Inner half of a toy rabbit's left front paw, wanted 150,000 times a year. Coordinates: x outboard from the toy's centre plane, y aft, z up from the floor.

It meets the outer half on the leaning plane x = 25.3 − 0.17z. Two 2.2 × 8 mm screws with 4.2 mm heads enter from this side, along x, at (y −19.8, z 7.5) and (y −5.7, z 12). The outer half's bosses, 4.7 mm across, end at x = 21.1 and x = 17.7 respectively. The second passes through the tang of a pivot tab, which lies from x = 17.5 to 21.1. Round the screw the tang is an eye 7.7 mm across; above that it narrows to y = −7.3 to −0.1 and leaves the paw upward. Ribs in the outer half back it at x = 21.1. The screw must clamp that tang without play.

The paw rocks 13° about a pivot at y −3.4, z 32.9. The battery base hangs above its inner side: stay below a line from x 22, z 26 to x 12, z 15. A child leaning on the toy loads the paw with 25 N.

Clamping the tang settles the inside. The upper screw's seat is a boss that ends at x = 17.5, flat on the tang, while the outer half's boss stops 0.2 mm short of it. The screw's pull therefore goes through the tab into the outer half's ribs, not from boss to boss; only the rims, which meet at the seam, can take a share of it. As drawn that misses the need for a tang without play: boss and ribs stand 3.6 mm apart when the rims meet, just the tang's thickness, so a tang moulded 0.1 mm thin can stay loose. The upper boss must become 0.15 mm longer. It then grips such a tang before the rims meet, at the price of a hairline at the seam where the wall doesn't give. The lower boss meets its partner directly.

Each screw sits in a 4.6 mm well with a floor about 1.6 mm thick and a 2.4 mm hole, so the heads are sunk and out of sight from the side.

The part is an ABS moulding with 1.6 mm walls, parted along the leaning seam. A slot in its top lets the tang out with little play at front and rear, which keeps the tab from turning in the paw.

The upper inner corner is cut off from z = 24.4 at the seam down to 13.6 at x = 12, so that the paw passes under the battery base. The sole rises by 1° away from the seam as draft. It carries one whole toe and half of the front one.

The part in FreeCAD (millimetres):

```python
"""Front leg inner left."""

import FreeCAD as App
import Part
from FreeCAD import Vector
from math import cos, hypot, pi, radians, sin, tan


def polar(centre, radius, angle):
    return centre[0] + radius * cos(radians(angle)), centre[1] + radius * sin(radians(angle))


DRAFT = 1
SHUT_DRAFT = 3
SCREW_HOLE = 2.4
SCREW_WELL = 4.6
BOSS = 4.7
TAB_BACK = 17.5
# height, front, rear, depth
LEG_ROWS = [(-1, -29.5, -1.8, 14.3), (4, -26.7, -0.4, 13.7), (9, -23.6, 0.9, 13), (14, -20.1, 2, 12.2),
            (19, -16.9, 2.7, 11.4), (26, -13.3, 3, 10.2)]
LEG_SEAM, LEG_LEAN, LEG_TOP, LEG_BEVEL, LEG_WALL = 25.3, 0.17, 24.4, (12, 13.6), 1.6
LEG_SCREWS = [(-19.8, 7.5), (-5.7, 12)]
LEG_TOES, TOE_R, TOE_HIGH = (-40, 0), 2.5, 6
TANG = (-7.3, -0.1)
SEAM_TRIM = 0.002  # planed off the seam, to leave it one flat face


def prism(points):
    """A front view of (x, z), extruded across the whole leg."""
    points = [Vector(x, 10, z) for x, z in points]
    return Part.Face(Part.makePolygon(points + points[:1])).extrude(Vector(0, -50, 0))


def pad(at, d, start, end, draft=DRAFT):
    """A round pad along x from start to end, widening by its draft on the way."""
    base, way = Vector(start, *at), Vector(1 if end > start else -1, 0, 0)
    long = abs(end - start)
    if not draft:
        return Part.makeCylinder(d / 2, long, base, way)
    return Part.makeCone(d / 2, d / 2 + long * tan(radians(draft)), long, base, way)


def bullet(radius, long, nose):
    """A round body with an elliptic nose. Its core is open, and lies within the leg."""
    points = [Vector(radius * cos(k * pi / 12), 0, long - nose + nose * sin(k * pi / 12)) for k in range(7)]
    arc = Part.BSplineCurve()
    arc.interpolate(Points=points, InitialTangent=Vector(-0.02, 0, 1), FinalTangent=Vector(-1, 0, 0))
    tip = points[5]
    back = Part.makePolygon([tip, Vector(tip.x, 0, 0), Vector(radius + 0.02 * (long - nose), 0, 0), points[0]])
    profile = Part.Wire([arc.toShape(arc.FirstParameter, arc.getKnot(6))] + back.Edges)
    return Part.Face(profile).revolve(Vector(0, 0, 0), Vector(0, 0, 1), 360)


def spline(points, ways):
    """The cubic spline through evenly timed points that has just these derivatives at its ends."""
    last = len(points) - 1
    poles = [points[0], points[0] + ways[0] * (1 / 3), *points[1:-1], points[-1] - ways[1] * (1 / 3), points[-1]]
    for sweep in range(40):  # settles the inner poles, until the curve meets every point
        for k in range(1, last):
            before, after = 1 / 4 if k == 1 else 1 / 6, 1 / 4 if k == last - 1 else 1 / 6
            poles[k + 1] = (points[k] - poles[k] * before - poles[k + 2] * after) * (1 / (1 - before - after))
    curve = Part.BSplineCurve()
    curve.buildFromPolesMultsKnots(poles, [4] + [1] * (last - 1) + [4], [float(k) for k in range(last + 1)], False, 3)
    return curve


def arch(start, end, rise):
    """Half an ellipse over a chord. Its ends lean in, for draft."""
    middle, half = (start + end) * 0.5, (end - start) * 0.5
    lean = 0.035 * rise.Length / half.Length
    points = [middle - half * (cos(t) * (1 - lean * sin(t))) + rise * sin(t) for t in (k * pi / 10 for k in range(11))]
    ways = [(half * lean + rise * way) * (pi / 10) for way in (1, -1)]
    return Part.Wire([spline(points, ways).toShape(), Part.LineSegment(end, start).toShape()])


def leg_seam(z):
    return LEG_SEAM - LEG_LEAN * z


def leg_cone(wall=0):
    """The inner half of the leg's cone; with a wall, the room in it."""
    sections = [arch(Vector(leg_seam(z), front + 1.15 * wall, z), Vector(leg_seam(z), rear - wall, z), Vector(wall - depth, 0, 0))
                for z, front, rear, depth in LEG_ROWS]
    return Part.makeLoft(sections, True, False, False, 8)


def leg_ends(wall=0):
    """The space between sole and top."""
    rise = 20 * tan(radians(DRAFT))
    sole = [(leg_seam(wall) - 20, wall + rise), (leg_seam(wall) + 20, wall - rise)]
    slope = (LEG_TOP - LEG_BEVEL[1]) / (leg_seam(LEG_TOP) - LEG_BEVEL[0])
    lid = [(x, LEG_BEVEL[1] + slope * (x - LEG_BEVEL[0]) - wall * hypot(1, slope)) for x in (45, 5)]
    return prism(sole + lid)


def leg_toes():
    toes = []
    for angle in LEG_TOES:
        ends = []
        for z, front, rear, depth in LEG_ROWS[0:3:2]:
            wide, long = depth - 1.8, (rear - front) / 2 - 1.8
            ends.append(Vector(leg_seam(z) + wide * sin(radians(angle)), (front + rear) / 2 - long * cos(radians(angle)), z))
        way = ends[1] - ends[0]
        way.normalize()
        toe = bullet(TOE_R, 2 + (TOE_HIGH + 2.5) / way.z, 4.5)
        toe.Placement = App.Placement(ends[0] - way * 2, App.Rotation(Vector(0, 0, 1), way))
        toes.append(toe)
    return toes


def leg_screw_seat(at):
    """The x at which a screw's well ends, and that at which the inner half's boss does. The upper one bears on the tab."""
    meet = TAB_BACK if at == LEG_SCREWS[1] else leg_seam(at[1]) - 2.9
    return meet - LEG_WALL, meet


def tang_outline(x, grown=0):
    """The rounded outline of the tang's way at x."""
    r = 0.1
    a0, a1, b0, b1 = TANG[0] - 0.05 + r, TANG[1] + 0.05 - r, LEG_SCREWS[1][1] + 4.5 + r, 30 - r
    r += grown
    corners = [((a0, b0), 180), ((a1, b0), 270), ((a1, b1), 0), ((a0, b1), 90)]
    arcs = [[Vector(x, *polar(centre, r, angle + turn)) for turn in (0, 45, 90)] for centre, angle in corners]
    edges = []
    for arc, following in zip(arcs, arcs[1:] + arcs[:1]):
        edges.append(Part.Arc(*arc).toShape())
        edges.append(Part.LineSegment(arc[2], following[0]).toShape())
    return Part.Wire(edges)


def tang_way():
    return Part.makeLoft([tang_outline(TAB_BACK), tang_outline(30, (30 - TAB_BACK) * tan(radians(SHUT_DRAFT)))], True, True)


room = leg_cone(LEG_WALL).common(leg_ends(LEG_WALL))
for at in LEG_SCREWS:
    room = room.cut(pad(at, SCREW_WELL + 2.4, leg_screw_seat(at)[1], 0))

leg = leg_cone().fuse(leg_toes())
leg = leg.cut(prism([(leg_seam(-10) - SEAM_TRIM, -10), (60, -10), (60, 40), (leg_seam(40) - SEAM_TRIM, 40)]))
leg = leg.common(leg_ends()).removeSplitter()
leg = leg.cut(room)
for at in LEG_SCREWS:
    leg = leg.cut(pad(at, SCREW_WELL, leg_screw_seat(at)[0], 0))
leg = leg.cut(tang_way())
leg = leg.cut(pad(LEG_SCREWS[0], BOSS + 0.2, leg_screw_seat(LEG_SCREWS[0])[1], 30))  # room for the outer half's boss
for at in LEG_SCREWS:
    leg = leg.cut(pad(at, SCREW_HOLE, 14, 30, 0))

result = leg.removeSplitter()
Part.show(result)
```
